- One of two parallel sliding shafts that carry a tool at their front end.
- Datum: the shaft's front end, flush with the tool plate's face. A tool holder is screwed on there with M10, on the shaft's axis.
- A plate 25 mm thick grips each end in a 16.02 mm bore.
- Between the plates it runs in two ball bushings for 16 mm h6 shafts, 166.5 mm between centres. Their housing is 254 mm long, and stops take another 32 mm.
- Travel: 300 mm or more. Total length 720 mm at most.
- Worst load, fully out, at the front bushing: 36 Nm vertical and 57 Nm sideways. The sideways 57 Nm also acts at the front plate.
- Dusty workshop. 300 a year.

Balls run directly on this shaft, so it has to be hard and ground. Shafting sold at 60 HRC and ground to h6 needs only sawing, chamfering and one thread.

Length follows from the stack: 254 + 32 + 50 = 336 mm is taken up. With 655 mm, 319 mm of travel is left.

At the front bushing both moments add up to 67 Nm. A 16 mm section has 402 mm³, so the stress is 167 MPa, low for this steel.

The M10 thread is 22 mm deep, over two diameters, and is cut in the core, which induction hardening leaves soft. Its drilled hole ends 28 mm in, 3 mm behind the front plate. The section is weaker there, about 370 mm³, and 57 Nm gives 154 MPa. That is still fine, so the thread can keep its full depth.

Both ends have 0.5 mm chamfers, which help them into the bushings' seals.

The part in build123d (millimetres):

```python
"""Lower shaft, along z: its rear end lies at z = 0, and its front end, the datum, at z = SHAFT_L."""

import math
from build123d import *

PITCH = {4: 0.7, 5: 0.8, 6: 1, 8: 1.25, 10: 1.5}
TAP_DRILL = {4: 3.3, 5: 4.2, 6: 5, 8: 6.8, 10: 8.5}
RUN_OUT = 3  # pitches of drilled hole under a blind thread
POINT_ANGLE = 140
LEAD_IN = 0.5
SHAFT_D = 16
SHAFT_L = 655
TOOL_THREAD, TOOL_DEPTH = 10, 22  # in the lower shaft's front end
UP = (Align.CENTER, Align.CENTER, Align.MIN)


def point_depth(d):
    return d / 2 / math.tan(math.radians(POINT_ANGLE / 2))


def drilled_depth(thread, depth):
    return depth + RUN_OUT * PITCH[thread]


def half_section(points):
    """The face that a turned shape is revolved from, through (radius, z) points."""
    with BuildSketch(Plane.XZ) as section:
        with BuildLine():
            Polyline(*points, close=True)
        make_face()
    return section.sketch


def tapped_hole(thread, depth):
    """A blind thread down from z = 0, with its countersink, run-out and drill point."""
    r, core, floor = thread / 2, TAP_DRILL[thread] / 2, drilled_depth(thread, depth)
    with BuildPart() as hole:
        revolve(half_section([(0, 0), (r + LEAD_IN, 0), (r, -LEAD_IN), (r, -depth), (core, -depth), (core, -floor), (0, -floor - point_depth(2 * core))]), Axis.Z)
    return hole.part


def shafting(d, length):
    with BuildPart() as shaft:
        Cylinder(d / 2, length, align=UP)
        chamfer(shaft.edges().filter_by(GeomType.CIRCLE), LEAD_IN)
    return shaft.part


with BuildPart() as shaft:
    add(shafting(SHAFT_D, SHAFT_L))
    with Locations((0, 0, SHAFT_L)):
        add(tapped_hole(TOOL_THREAD, TOOL_DEPTH), mode=Mode.SUBTRACT)

result = shaft.part
```
